When a gripper tips a 390 kg fruit bin on its side, the bin comes to lie on hooks at the lower ends of four square tubes; like hooks close the upper ends. Each tube is 50.8 mm square with a 2.1 mm wall, and the bin's end rests flat against one of its faces. The hook must catch the bin's steel edge past that face and carry about 1 kN along the tube. The tubes go under water with every bin and must not stay full. No paint is allowed, and fruit passes close by. There are eight hooks in a gripper, or 800 a year.

A flat plate across the tube's end is enough. It measures 56 × 72 mm: flush with the tube's back, it stands 21 mm past the face where the bin rests, and 2.6 mm past each side, which gives a fillet weld its seat. With 956 N right at the tip, a 6.35 mm plate bends to 54 MPa at the tube's face, well inside what 304 bears. Since the plates close the tube at both ends, each has an 8 mm hole over the tube's centre, so that water drains while the tubes stand tipped, and air gets in. The corners are rounded by 4 mm, and the laser-cut pieces are tumbled, which dulls the edges that fruit could touch.

The model, in OpenSCAD:

```openscad
// Jaw hook.

$fn = 96;

T6 = 6.35;
JAW = 50.8;
HOOK = [56, 72];

eps = 0.01;

module oblong(size, radius) {
    offset(r = radius) offset(delta = -radius) square(size, center = true);
}

module rounds(d, z0, z1, spots = [[0, 0]]) {
    for (p = spots)
        translate([p[0], p[1], z0]) cylinder(d = d, h = z1 - z0);
}

t = T6;

difference() {
    linear_extrude(t) oblong(HOOK, 4);
    rounds(8, -eps, t + eps, [[0, (HOOK[1] - JAW) / 2]]);
}
```
